- Main plate of a stamping die's upper half. It joins punches, guides and springs to the ram. Positions (x across, y along the feed) in mm from its centre.
- Guide bushes, seats 37.03 x 30, pressed in from below: (±100, -110), (100, 110), (-100, 105).
- Below: a 16 mm backing and 20 mm punch plate, 155 x 300. M8 x 50 screws from above at (±44, ±136), (±66, 0); 8 mm dowels at (-28, -136), (28, 130).
- Stripper bolt heads, 16 wide, move at (±66, ±120).
- Eight 19.2 mm springs, 800 N each, at (±47, ±44), (±36, ±108). They reach 6.3 mm in, under M22 x 1.5 plugs 25 long.
- Above: a 165 x 330 mounting plate, M8 screws at (±20, ±150). Ram bolts M12 at (±60, ±70) may poke 2 mm through.
- The half hangs from two M12 eye bolts at its far end.
- 122 kN, 400 strokes a minute. At most 300 x 400. 20 a year.

The springs set the thickness. Spring end, plug and a little cover take 6.3 + 25 + 0.7 = 32 mm, and this also holds the 30 mm bush seats. The plate is 255 x 340 mm. Outside the bush bores 9 mm of steel remains at each side.

The press load passes straight through to the mounting plate. Over the punch stack it is 122,000 / (155 x 300), about 3 MPa on average, so C45 needs no hardening. It is milled, drilled and ground flat. The four 37 mm bush seats are bored in one set-up, because they must match the posts. The dowel holes are reamed through the punch plate.

- The M8 screws sit in counterbores 12 mm deep, which puts 50 - 20 - 16 = 14 mm of thread into the punch plate.
- 17 mm holes let the stripper bolt heads travel.
- Recesses 14 mm wide and 5 mm deep clear the ram bolts.
- The M12 eye threads lie at mid-thickness, 24 mm deep, at x = ±90, clear of the bush bores.

The part in FreeCAD (millimetres):

```python
"""Upper shoe."""

import FreeCAD as App
import Part
from FreeCAD import Vector

SHOE_W, SHOE_L, SHOE_T, SHOE_EDGE = 255, 340, 32, 1


def mirrored(x, y):
    return [(sx * x, sy * y) for sx in (-1, 1) for sy in (-1, 1)]


POST_OFFSET = 5  # of one post, so that the halves go together one way only
POSTS = [(x, y - POST_OFFSET * (x < 0 < y)) for x, y in mirrored(100, 110)]
BUSH_SEAT_D = 37
BOLTS = mirrored(66, 120)
BOLT_ROOM_D = 17
SPRINGS = mirrored(47, 44) + mirrored(36, 108)
SPRING_PLUG_M = 22
SCREW = {5: (5.5, 8.5, 10, 4), 8: (9, 13, 14, 6)}
TAP_DRILL = {4: 3.3, 5: 4.2, 8: 6.8, 12: 10.2}
RUN_OUT = 4  # the tap drill goes on past the thread
BIG = 8
SHOE_SINK = 12
MOUNT_TAP = 17
HOLDER_SCREWS, HOLDER_DOWELS = [*mirrored(44, 136), (-66, 0), (66, 0)], [(-28, -136), (28, 130)]  # the dowels fit one way round
MOUNT_SCREWS = mirrored(20, 150)
RAM_HOLES, RAM_M, RAM_ROOM_D, RAM_ROOM_DEPTH = mirrored(60, 70), 12, 14, 5  # plain recesses that clear the ends of the ram's bolts; the eye threads are M12 too
EYE_X, EYE_TAP = (-90, 90), 24  # eye threads M12 in the far end of each shoe, from which a half is hung to turn it over


def slab(width, length, thick, edge):
    s = Part.makeBox(width, length, thick, Vector(-width / 2, -length / 2, 0))
    s = s.makeFillet(2 * edge, [e for e in s.Edges if e.BoundBox.ZLength > thick / 2])
    return s.makeChamfer(edge, [e for e in s.Edges if e.BoundBox.ZLength < thick / 2])


def holes(places, d, depth, z=0):
    return [Part.makeCylinder(d / 2, depth, Vector(x, y, z)) for x, y in places]


def screw_holes(places, m, thick, sink, z=0):
    return holes(places, SCREW[m][0], thick) + holes(places, SCREW[m][2], sink, z)


def tapped(places, m, depth, z=0, way=1):
    return (holes(places, m, depth, min(z, z + way * depth))
            + holes(places, TAP_DRILL[m], depth + RUN_OUT, min(z, z + way * (depth + RUN_OUT))))


def eye_threads():
    cutters = []
    for x in EYE_X:
        start = Vector(x, SHOE_L / 2, SHOE_T / 2)
        cutters.append(Part.makeCylinder(RAM_M / 2, EYE_TAP, start, Vector(0, -1, 0)))
        cutters.append(Part.makeCylinder(TAP_DRILL[RAM_M] / 2, EYE_TAP + RUN_OUT, start, Vector(0, -1, 0)))
    return cutters


shoe = slab(SHOE_W, SHOE_L, SHOE_T, SHOE_EDGE)
shoe = shoe.cut(holes(POSTS, BUSH_SEAT_D, SHOE_T))
shoe = shoe.cut(holes(BOLTS, BOLT_ROOM_D, SHOE_T))
shoe = shoe.cut(holes(SPRINGS, SPRING_PLUG_M, SHOE_T))
shoe = shoe.cut(holes(HOLDER_DOWELS, BIG, SHOE_T))
shoe = shoe.cut(tapped(MOUNT_SCREWS, BIG, MOUNT_TAP, SHOE_T, -1))
shoe = shoe.cut(holes(RAM_HOLES, RAM_ROOM_D, RAM_ROOM_DEPTH, SHOE_T - RAM_ROOM_DEPTH))
shoe = shoe.cut(eye_threads())
shoe = shoe.cut(screw_holes(HOLDER_SCREWS, BIG, SHOE_T, SHOE_SINK, SHOE_T - SHOE_SINK))

result = shoe
Part.show(result)
```
